Seal the joint between the plastic shell of a washing robot and its welded frame, against water jets (IP65) and years of sun and frost.
- Datum: the middle of the frame, x across, y to the rear.
- The frame offers a flat deck 320 mm wide, from y = -253 to 259. Its corners are cut off from x = 114 at the front end to y = -214 at the sides, and from x = 124 at the rear end to y = 216. Its opening reaches x = ±141, y = -211 and y = 195.
- The shell's walls have their inner faces at x = ±139, y = -244 and y = 250. A flange runs outward from them.
- Eight screws at x = ±148, y = ±70 and ±190 pass through 6 mm sleeves, which hold the shell 2 mm above the deck.
- The shell comes off for service. 300 a year.

The sleeves fix the closed gap at 2 mm, so I choose closed-cell foam 3 mm thick. It is squeezed by a third, enough to follow a welded deck and a formed flange without bowing the shell between screws.

It is one closed ring, cut with a steel-rule die. Strips would be cheaper in foam but would put butt joints at the corners, where jets find them. The outer edge follows the deck. The inner edge follows the deck's opening at the sides and the shell's walls at the ends, so the band is 19 mm wide at the sides and 9 mm at the ends.

The screw holes are 7 mm, clear of the sleeves, and leave 3.5 mm of unbroken foam on the dry side. Corners are rounded, 10 mm outside and 8 inside, because a bent rule can't make them sharp. It is bonded to the shell and lifts off with it.

The part in build123d (millimetres):

```python
"""Shell gasket."""

from build123d import *

SIDES = (1, -1)  # right, left
SIDE_T = 8
SIDE_IN = 144
GASKET_T = 3
DECK_HALF = 160
DECK_IN = 141
SHELL_FLANGE = [(114, -253), (163, -214), (163, 216), (124, 259)]  # right half, seen from above
SHELL_SEAL = [(109, -244), (DECK_IN, -218), (DECK_IN, 225), (119, 250)]  # inner edge of the gasket under the flange
SHELL_SCREW_Y, SHELL_HOLE = (-190, -70, 70, 190), 7  # the holes let the shell grow in the sun


def both_halves(half):
    return [*half, *[(-x, y) for x, y in reversed(half)]]


SHELL_SCREWS = [(i * (SIDE_IN + SIDE_T / 2), y) for i in SIDES for y in SHELL_SCREW_Y]


def outline(points, radius=0, plane=Plane.XY):
    area = sum(a[0] * b[1] - a[1] * b[0] for a, b in zip(points, points[1:] + points[:1]))
    with BuildSketch(plane) as sketch:
        Polygon(*(points if area > 0 else points[::-1]), align=None)
        if radius:
            fillet(sketch.vertices(), radius)
    return sketch.sketch


def deck_outline():
    """The deck's outer edge: the shell's flange, cut back to the deck's width."""
    return outline(both_halves([(min(x, DECK_HALF), y) for x, y in SHELL_FLANGE]), 10)


def shell_gasket_sketch():
    with BuildSketch() as sketch:
        add(deck_outline())
        add(outline(both_halves(SHELL_SEAL), 8), mode=Mode.SUBTRACT)
        with Locations(*SHELL_SCREWS):
            Circle(SHELL_HOLE / 2, mode=Mode.SUBTRACT)
    return sketch.sketch


with BuildPart() as gasket:
    extrude(shell_gasket_sketch(), GASKET_T)

result = gasket.part
```
